Please design the open box that carries a prewired distribution board in wall trunking; 5,000 a year. Datum: middle of its back, x along, v up, d forward.

The trunking bay is 500 x 145 mm. A steel top-hat rail, 35 x 7.5 x 1 and 301 long, lies with its back at d 2.5; it has 25 x 5.2 slots every 36 mm and must go in without screws. The devices on it fill x ±150.4. End plates 2 thick drop in from the front, outer faces at x ±221, and snap in with barbs at v ±42. Plugs push them inward with 100 N: outlets at v 0 and ±38.5, d 17, and one inlet at the left, d 40. A comb at x ±104.5, d 31 to 46, must slide out over the lower edge. The cover's screws stand on 397 x 118, seating at d 29; its long edges catch at x 0, under bars 15 wide with their undersides at d 14. Twelve 2.5 mm² wires run above the devices and must stay down. Live wires lie inside, so it must insulate and resist flame. One person lifts the board overhead.

The box must insulate, stay light and hold a rail without screws, so I mould it in flame-retardant PA6-GF30 with 2 mm walls, 1° of draft on their outsides and 0.5° on ribs and bosses.

The long walls are 42 mm high at the ends, where they guide the end plates, and 16 mm between x ±112, so that the comb passes over them.

Seven floor hooks reach through the rail's slots with 0.1 mm of play. The rail slides 5 mm under them, until a sprung tongue, 13 mm wide and 22 mm long, catches its end. Two narrower tongues, at v 29.5 and -24, keep the devices from creeping to the left. The lower one stands nearer the middle, because the first device ends at v -26 there; at v -29.5 the tongue would pass 2.5 mm below that edge and hold nothing. Fifteen hooks hold the wires down. Each hook has a window in the floor beneath it, through which the tool forms its underside; the mould needs no slides.

A 50 mm rib behind each end plate's foot takes the outlets' push. The inlet sits higher, so two buttresses, 20 mm high and 14 mm long at the floor, stand under it between the outlets. Four bosses take the cover's screws and are cored from behind to keep their walls even.

CAD program (build123d, mm):

```python
"""Tray."""

from math import radians, sin, tan
from build123d import *

SIDES = (1, -1)
CORNERS = [(sx, sv) for sx in SIDES for sv in SIDES]
DRAFT = 0.5
PLAY = 0.05  # round a part in its moulded pocket
TRAY_X, TRAY_V, TRAY_WALL, TRAY_DRAFT = 223, 65, 2, 1  # half sizes at the rim
RIM_D, LOW_RIM_D, RIM_STEP_X = 42, 16, (112, 119)
HIGH_RIBS, LOW_RIBS, RIB_T, TALL_RIB_T = (125, 148, 173), (9.5, 41, 72, 102), 1.2, 1.6
HIGH_RIB_V, LOW_RIB_V, COVER_CATCH_W = (57.2, 60.5), 60, 15  # a high rib's edge at the floor and at the rim
GRID_V, GRID_H, GRID_END = (19, 36), 0.5, 58
BOSS_X, BOSS_V, BOSS_W, BOSS_EDGE, BOSS_STEP = 198.5, 59, 13.5, 54.6, 1.8
BOSS_SEAT_D, BOSS_D, BOSS_BORE, BOSS_HOLE = 29, 37, 7, 2.5
BOSS_WALL, BOSS_CORE_V, BOSS_CORE_D, BOSS_THREAD_L = 1.6, 62.4, 26, 6
WIRE_HOOKS, WALL_HOOKS, HOOK_W, HOOK_D = (0, 18, 33, 63, 87, 111), (49, 78), 4.8, (17, 19)
HOOK_POST, HOOK_TIP, WALL_HOOK_POST, WALL_HOOK_TIP = (47.5, 49.3), 56, (61.6, 63.4), 53
TONGUE_X, TONGUES, TONGUE_SLIT = (-157, -135), [(-24, 6, 12), (0, 13, 3.5), (29.5, 6, 12)], 1.3  # v, width and the catch's d
STOP_RIB_V, STOP_RIB_D, STOP_RIB_L = 25.5, 19, (8, 3)  # long at the floor and at the top
TIE_X, TIE_V, TIE_SLOT = 178, 3.5, (8, 1.2)
EJECTORS, EJECTOR_D, EJECTOR_DEPTH = [(156, 56), (212, 58)], 5, 0.1
GROOVE_V, SILL_D = 59.5, 5  # of the end plates
BARB_V, BARB_W, BARB_D = 42, 12, 3.8  # of the end plates
FOOT_RIB_V, FOOT_RIB_D, BUTTRESS_D, BUTTRESS_L = 25, 10.5, 28, (14, 3)  # behind the end plates; long at the floor and at the top
RECESS_X, RECESS_V, RECESS_D = 194, 20.5, 6  # in the back, at each end; the box seats in a cut-out of the trunking and has no fixings of its own
RAIL_T = 1
RAIL_X = 150.5
RAIL_SLOT, RAIL_SLOT_PITCH, RAIL_SLOTS = (25, 5.2), 36, 8
RAIL_SHIFT, RAIL_END_PLAY, RAIL_HOOK_D = 5, 0.5, TRAY_WALL + GRID_H + RAIL_T + 0.1  # under the floor hooks
RAIL_HOOK_L, RAIL_HOOK_W, RAIL_HOOK_T, RAIL_HOOK_LEAD = 3, 4, 2.2, (1.2, 0.6)
PLATE_X = 221
END_T = 2
OUTLET_PITCH = 38.5
TERMINAL_PITCH = 5.2
COVER_T = 1
MODULE = 17.8
BREAKERS = 6


def about(middle, width):
    return middle - width / 2, middle + width / 2


def bent_line(corners, close=False):
    """Lines through (point, radius) corners, each corner rounded by its own radius."""
    points, stops = [Vector(p) for p, _ in corners], []
    for k, (point, (_, radius)) in enumerate(zip(points, corners)):
        if radius:
            back, on = (points[k - 1] - point).normalized(), (points[(k + 1) % len(points)] - point).normalized()
            half = radians(back.get_angle(on)) / 2
            crown = point + (back + on).normalized() * (radius / sin(half) - radius)
            stops.append([point + back * (radius / tan(half)), crown, point + on * (radius / tan(half))])
        else:
            stops.append([point])
    with BuildLine() as line:
        for stop, following in zip(stops, stops[1:] + stops[:close]):
            if len(stop) == 3:
                ThreePointArc(*stop)
            if (following[0] - stop[-1]).length > 1e-6:
                Line(stop[-1], following[0])
    return line.wire()


def outline(*corners):
    """A polygon; a third number rounds that corner."""
    edge = bent_line([(c[:2], c[2] if len(c) > 2 else 0) for c in corners], close=True)
    with BuildSketch() as sketch:
        make_face(edge.edges())
    return sketch.sketch


def both_ends(*corners):
    """An outline and its mirror image across the sketch's upright axis."""
    return [outline(*[(end * c[0], *c[1:]) for c in corners]) for end in SIDES]


def rect(x0, x1, y0, y1, radius=0):
    return outline((x0, y0, radius), (x1, y0, radius), (x1, y1, radius), (x0, y1, radius))


def disc(at, diameter):
    with BuildSketch() as sketch:
        with Locations(tuple(at)):
            Circle(diameter / 2)
    return sketch.sketch


def merged(*shapes, less=()):
    with BuildSketch() as sketch:
        add(list(shapes))
        if less:
            add(list(less), mode=Mode.SUBTRACT)
    return sketch.sketch


def pad(sketches, start, end, draft=0, plane=Plane.XY, mode=Mode.ADD):
    """Extrudes sketches from one level of a plane to another; with draft they narrow on the way."""
    level = plane.offset(start)
    way = level.z_dir * (1 if end > start else -1)
    faces = [level * face for sketch in (sketches if isinstance(sketches, list) else [sketches]) for face in sketch.faces()]
    faces = [face if face.normal_at().dot(way) > 0 else -face for face in faces]
    if draft:
        add([tapered(face, way * abs(end - start), draft) for face in faces], mode=mode)
    else:
        extrude(faces, amount=abs(end - start), dir=way, mode=mode)


def tapered(face, way, angle):
    with BuildPart() as prism:
        extrude(face, amount=way.length, dir=way.normalized())
        walls = [f for f in prism.faces() if abs(f.normal_at().dot(way.normalized())) < 0.5]
        draft(walls, Plane(face.center(), z_dir=way), angle)
    return prism.solid()


def pocket(sketches, start, end, draft=0, plane=Plane.XY):
    pad(sketches, start, end, draft, plane, Mode.SUBTRACT)


SLOT_X = [(k - (RAIL_SLOTS - 1) / 2) * RAIL_SLOT_PITCH for k in range(RAIL_SLOTS)]
RAIL_HOOK_X = [x - RAIL_SLOT[0] / 2 + 1 + RAIL_END_PLAY for x in SLOT_X[1:]]
ROW_X = BREAKERS * MODULE + 8 * TERMINAL_PITCH + 2 * COVER_T


def mirrored(places):
    return sorted({side * place for place in places for side in SIDES})


def wall_v(d):
    """The outside of a long wall at depth d."""
    return TRAY_V - (RIM_D - d) * tan(radians(TRAY_DRAFT))


FLOOR_V = wall_v(0) - TRAY_WALL - 1


def rim_cutout():
    return outline((-RIM_STEP_X[1], RIM_D), (-RIM_STEP_X[0], LOW_RIM_D), (RIM_STEP_X[0], LOW_RIM_D), (RIM_STEP_X[1], RIM_D))


def catch_window():
    """Where the tool comes through the floor to form the cover catch."""
    with BuildPart() as piece:
        pad(rect(*about(0, COVER_CATCH_W + 0.4), FLOOR_V - 1, FLOOR_V + 1.2), 0, LOW_RIM_D - TRAY_WALL, DRAFT)
    return piece.part


def wire_hook_windows():
    return ([rect(*about(x, HOOK_W + 0.2), HOOK_POST[1], HOOK_TIP + 0.5) for x in mirrored(WIRE_HOOKS)]
            + [rect(*about(x, HOOK_W + 0.2), WALL_HOOK_TIP - 0.5, WALL_HOOK_POST[0]) for x in mirrored(WALL_HOOKS)])


def rail_hook_windows():
    """Where the tool comes through the floor to form each hook's underside and lead-in."""
    (run, rise), nose = RAIL_HOOK_LEAD, [x - RAIL_SHIFT for x in RAIL_HOOK_X]
    with BuildPart() as piece:
        pad([outline((x, 0), (x + RAIL_SHIFT, 0), (x + RAIL_SHIFT, RAIL_HOOK_D), (x + run, RAIL_HOOK_D), (x, RAIL_HOOK_D + rise)) for x in nose], *about(0, RAIL_HOOK_W + 0.4), plane=Plane.XZ)
    return piece.part


def barb_windows():
    return [rect(side * (PLATE_X - 0.8), side * (PLATE_X + 0.7), *about(v, BARB_W)) for side in SIDES for v in mirrored([BARB_V])]


def back_recesses():
    with BuildPart() as piece:
        pad([rect(side * RECESS_X, side * (TRAY_X + 2), -RECESS_V, RECESS_V) for side in SIDES], 0, RECESS_D, TRAY_DRAFT)
    return piece.part


def boss_hollows():
    with BuildPart() as piece:
        pad([rect(*about(sx * BOSS_X, BOSS_W - 2 * BOSS_WALL), sv * (BOSS_EDGE + BOSS_WALL), sv * BOSS_CORE_V, 0.6) for sx, sv in CORNERS], 0, BOSS_CORE_D, DRAFT)
        # A rib gives the cover's screw two diameters of thread
        pocket([rect(*about(x, BOSS_HOLE + 2 * BOSS_WALL), -TRAY_V, TRAY_V) for x in mirrored([BOSS_X])], BOSS_CORE_D, BOSS_SEAT_D - BOSS_THREAD_L, DRAFT)
    return piece.part


def long_wall():
    """The upper wall with its ribs, bosses, plate grooves and cover catch."""
    foot, rim, (toe, crest) = FLOOR_V, TRAY_V - TRAY_WALL + 0.4, HIGH_RIB_V
    with BuildPart() as piece:
        pad(outline((foot - 1, 0), (wall_v(0), 0, 2.5), (TRAY_V, RIM_D), (rim, RIM_D), (foot + 0.6, TRAY_WALL, 0.8), (foot - 1, TRAY_WALL)), -TRAY_X, TRAY_X, plane=Plane.YZ)
        pocket(rim_cutout(), -TRAY_V - 1, -GRID_END, plane=Plane.XZ)
        for x in mirrored(HIGH_RIBS):
            pad(rect(*about(x, TALL_RIB_T), toe, rim + 0.5), TRAY_WALL, RIM_D, DRAFT)
            pocket(outline((toe, TRAY_WALL), (crest, RIM_D), (toe, RIM_D)), *about(x, 2 * TALL_RIB_T), plane=Plane.YZ)
        pad([rect(*about(x, RIB_T), LOW_RIB_V, rim) for x in mirrored(LOW_RIBS)], TRAY_WALL, LOW_RIM_D, DRAFT)
        # The bar under which the cover catches, over its core window
        pad(rect(*about(0, COVER_CATCH_W), foot + 0.2, rim), LOW_RIM_D - TRAY_WALL, LOW_RIM_D)
        add(catch_window(), mode=Mode.SUBTRACT)
        for side in SIDES:
            pad(rect(*about(side * BOSS_X, BOSS_W), BOSS_EDGE, rim + 0.5), TRAY_WALL, BOSS_D, DRAFT)
            pocket(rect(*about(side * BOSS_X, BOSS_W + 2), BOSS_EDGE - 1, BOSS_EDGE + BOSS_STEP), BOSS_D, BOSS_SEAT_D, DRAFT)
            pad(rect(side * (PLATE_X - END_T - 1.8), side * (PLATE_X - END_T), GROOVE_V - 0.5, rim + 0.5), TRAY_WALL, RIM_D, DRAFT)
            pad(rect(side * (PLATE_X + 0.1), side * (TRAY_X + 1), GROOVE_V - 2, rim + 0.5), TRAY_WALL, RIM_D, DRAFT)
            pocket(outline((GROOVE_V - 2, TRAY_WALL), (GROOVE_V, RIM_D), (GROOVE_V - 3, RIM_D)), side * PLATE_X, side * (TRAY_X + 1), plane=Plane.YZ)
    return piece.part


def inlet_buttresses():
    """They stand under the inlet, each side of the middle outlet, and take the push of the feed's plug into the floor."""
    face, step = END_T - PLATE_X, RECESS_D + TRAY_WALL
    toe, crest = (face + length for length in BUTTRESS_L)
    with BuildPart() as piece:
        pad([rect(toe, face, *about(v, TALL_RIB_T)) for v in about(0, OUTLET_PITCH)], step, BUTTRESS_D, DRAFT)
        pocket(outline((toe, step), (toe, BUTTRESS_D), (crest, BUTTRESS_D)), -GRID_END, GRID_END, plane=Plane.XZ)
    return piece.part


grid, lean = TRAY_WALL + GRID_H, RIM_D * tan(radians(DRAFT))
with BuildPart() as piece:
    pad(rect(-TRAY_X, TRAY_X, -FLOOR_V, FLOOR_V), 0, TRAY_WALL)
    pad([rect(*about(x, RIB_T), -GRID_END, GRID_END) for x in mirrored(HIGH_RIBS + LOW_RIBS)], TRAY_WALL, grid)
    pad([rect(-RECESS_X, RECESS_X, *about(v, RIB_T)) for v in mirrored(GRID_V)], TRAY_WALL, grid)
    pad([rect(side * (PLATE_X + 0.1), side * TRAY_X, -GRID_END, GRID_END) for side in SIDES], TRAY_WALL, SILL_D)
    pocket(barb_windows(), 0, BARB_D, DRAFT)
    pocket([disc((sx * x, sv * v), EJECTOR_D) for x, v in EJECTORS for sx, sv in CORNERS], TRAY_WALL, TRAY_WALL - EJECTOR_DEPTH)
    # The floor steps forward over the recess at each end
    pad([rect(side * (RECESS_X - TRAY_WALL), side * (TRAY_X + 1), *about(0, 2 * (RECESS_V + TRAY_WALL))) for side in SIDES], TRAY_WALL, RECESS_D + TRAY_WALL, TRAY_DRAFT)
    # A rib behind each end plate's foot takes the push of the plugs
    pad([rect(side * (PLATE_X - END_T - TALL_RIB_T), side * (PLATE_X - END_T), -FOOT_RIB_V, FOOT_RIB_V) for side in SIDES], TRAY_WALL, FOOT_RIB_D, DRAFT)
    add(inlet_buttresses())
    add(back_recesses(), mode=Mode.SUBTRACT)
    wall = long_wall()
    add([wall, wall.rotate(Axis.Z, 180)])
    pocket(both_ends((TRAY_X - lean, 0), (TRAY_X + 2, 0), (TRAY_X + 2, RIM_D), (TRAY_X, RIM_D)), -TRAY_V - 1, TRAY_V + 1, plane=Plane.XZ)
    # Cover bosses, cored from behind
    add(boss_hollows(), mode=Mode.SUBTRACT)
    pocket([disc((sx * BOSS_X, sv * BOSS_V), BOSS_BORE) for sx, sv in CORNERS], BOSS_D, BOSS_SEAT_D, DRAFT)
    pocket([disc((sx * BOSS_X, sv * BOSS_V), BOSS_HOLE) for sx, sv in CORNERS], BOSS_SEAT_D, BOSS_SEAT_D - BOSS_THREAD_L)
    # Wire hooks, each over its core window
    pad([rect(*about(x, HOOK_W), HOOK_POST[0], HOOK_POST[1] + 0.5) for x in mirrored(WIRE_HOOKS)]
        + [rect(*about(x, HOOK_W), WALL_HOOK_POST[0] - 0.5, WALL_HOOK_POST[1]) for x in mirrored(WALL_HOOKS)], TRAY_WALL, HOOK_D[0], DRAFT)
    pocket(wire_hook_windows(), 0, HOOK_D[0], DRAFT)
    for places, root, tip in ((WIRE_HOOKS, HOOK_POST[0] + 0.2, HOOK_TIP), (WALL_HOOKS, WALL_HOOK_POST[1] - 0.2, WALL_HOOK_TIP)):
        pad([outline((left, root), (right, root), (right, tip, 1.2), (left, tip, 1.2)) for left, right in (about(x, HOOK_W - 0.4) for x in mirrored(places))], *HOOK_D)
    pocket([rect(*about(sx * TIE_X, TIE_SLOT[0]), *about(sv * TIE_V, TIE_SLOT[1])) for sx, sv in CORNERS], 0, grid)
    # Hooks that hold the rail at the left ends of its slots
    pad([rect(x, x + RAIL_HOOK_L, *about(0, RAIL_HOOK_W)) for x in RAIL_HOOK_X], TRAY_WALL, RAIL_HOOK_D)
    pad([rect(x - RAIL_SHIFT + 0.2, x + RAIL_HOOK_L, *about(0, RAIL_HOOK_W)) for x in RAIL_HOOK_X], RAIL_HOOK_D, RAIL_HOOK_D + RAIL_HOOK_T, DRAFT)
    add(rail_hook_windows(), mode=Mode.SUBTRACT)
    # Sprung tongues: the middle one catches the rail's end, the outer ones stand against the first terminal's cover, whose lower edge is at v -26
    tip, root = TONGUE_X
    pocket([merged(rect(tip - TONGUE_SLIT, root, *about(v, width + 2 * TONGUE_SLIT)), less=[rect(tip, root, *about(v, width))]) for v, width, _ in TONGUES], 0, grid)
    for v, _, height in TONGUES:
        catch = -ROW_X - PLAY / 2 if v else -RAIL_X - RAIL_END_PLAY
        pad(rect(tip + 0.5, catch, *about(v, TRAY_WALL)), TRAY_WALL, height, DRAFT)
        pocket(outline((tip + 0.5, TRAY_WALL), (catch - 1.5, height), (tip + 0.5, height)), *about(-v, TRAY_WALL), plane=Plane.XZ)
    # Ribs that stop the row of terminals
    for v in mirrored([STOP_RIB_V]):
        toe, crest = (ROW_X + length for length in STOP_RIB_L)
        pad(rect(ROW_X, toe, *about(v, TALL_RIB_T)), TRAY_WALL, STOP_RIB_D, DRAFT)
        pocket(outline((toe, TRAY_WALL), (toe, STOP_RIB_D), (crest, STOP_RIB_D)), *about(-v, 2 * TALL_RIB_T), plane=Plane.XZ)

result = piece.part
```
